- Screw cap for a drone's spray tank, opened at every refill with wet gloves; about 3 N m by hand.
- Datum: the tank's face, z outward along the neck.
- Neck: external thread M106 x 3 from z = 9 to 19, top edge at z = 24.4, bore 96 mm, outside 102 mm above the thread.
- Seal: a flat rubber ring, 95 x 103.2 x 2 mm, that should stay in the cap when it is off.
- A tether ring round the neck reaches up to z = 5.5; the cap must not touch it.
- A breather clips through a 12 mm hole in the middle, and holds the tether's end on top.
- Pesticides, sun, slosh from inside.
- Needed: 3,000 a year.

PP stands up to farm chemicals and moulds cheaply. Plain PP turns brittle in the sun, so the grade must be black and UV-stabilised. The cap is injection moulded, then its M106 x 3 thread is turned from z = 9.5 to 19.5, so the mould needs no unscrewing core.

The ceiling lies at z = 26. With the 2 mm seal under it, the neck's edge at 24.4 would squeeze the rubber by 0.4 mm, but a hand doesn't get that far. With friction of 0.2 in the thread and 0.3 on the wet rubber, 3 N m presses with about 110 N, or 0.12 MPa on the neck's 3 mm wide edge. Solid rubber of 60 Shore A yields only some 0.05 mm to that, so the cap stops about 0.35 mm higher than drawn. The pressure is still twelve times that of a metre of water, but only where the rubber touches: a moulded neck of this size is easily a few tenths of a millimetre out of flat, which 0.05 mm of squeeze doesn't take up, so slosh can seep out at the low spots. The seal must therefore change from solid rubber to closed-cell EPDM sponge that yields by a quarter at about 0.1 MPa. 3 N m then squeezes it by some 0.5 mm, and the rim still clears the tether ring by about 0.3 mm. Sponge grips the cap's bore less, so it should be cut to 104 mm outside. The cap's bore above the thread is 102.8 mm, slightly less than the seal's 103.2, so the ring stays put when the cap is off.

Outside it is 113 mm across, with ten shallow flutes for wet gloves. They are 1.4 mm deep at the rim, and still leave about 1.7 mm of wall over the thread. The rim ends at z = 6, half a millimetre above the tether ring. The top is 3 mm thick, with the breather's 12 mm hole in its middle; a low raised ring and six short ribs stand on it.

The part in OpenSCAD (millimetres):

```openscad
// Filler cap.

$fn = 192;

eps = 0.01;

vent_d = 12;
neck_d = 106;
neck_pitch = 3;
cap_r = 56.5;
cap_mouth = 6;
cap_thread = [9.5, 19.5];
cap_ceiling = 26;
cap_top = 29;
cap_flutes = 10;

neck_minor = neck_d - 1.08 * neck_pitch;
machined = true;

core = neck_minor / 2;
r = neck_d / 2;
start = cap_thread[0];
end = cap_thread[1];

module body() {
    rotate_extrude()
        polygon([
            [0, cap_mouth], [cap_r, cap_mouth], [cap_r - 0.5, cap_top - 3],
            [cap_r - 3, cap_top], [0, cap_top]
        ]);
}

module flutes() {
    for (i = [0 : cap_flutes - 1])
        rotate([0, 0, i * 360 / cap_flutes])
            translate([cap_r + 18.6, 0, cap_mouth - eps])
                cylinder(d1 = 40, d2 = 41.4, h = cap_top - cap_mouth + 2 * eps);
}

module top_ring() {
    rotate_extrude()
        polygon([
            [44, cap_top - eps], [47, cap_top - eps], [47, cap_top],
            [46.5, cap_top + 1.2], [44.5, cap_top + 1.2], [44, cap_top]
        ]);
}

module ribs() {
    for (i = [0 : 5])
        rotate([0, 0, i * 60])
            translate([31 - 14, -1.2, cap_top - eps])
                cube([28, 2.4, 1 + eps]);
}

module cavity() {
    rotate_extrude() {
        polygon([
            [0, cap_mouth - eps], [r + 0.4, cap_mouth - eps], [r + 0.4, cap_mouth],
            [r + 0.3, start], [core - 0.1, start],
            [core - 0.35, cap_ceiling], [0, cap_ceiling]
        ]);
        if (machined)  // the thread is cut after moulding
            polygon([
                [0, start - eps], [r, start - eps], [r, end], [core, end],
                [core, cap_ceiling - 0.5], [0, cap_ceiling - 0.5]
            ]);
    }
}

module vent() {
    translate([0, 0, cap_ceiling - eps])
        cylinder(d = vent_d, h = cap_top - cap_ceiling + 2 * eps);
}

difference() {
    union() {
        difference() {
            body();
            flutes();
        }
        top_ring();
        ribs();
    }
    cavity();
    vent();
}
```
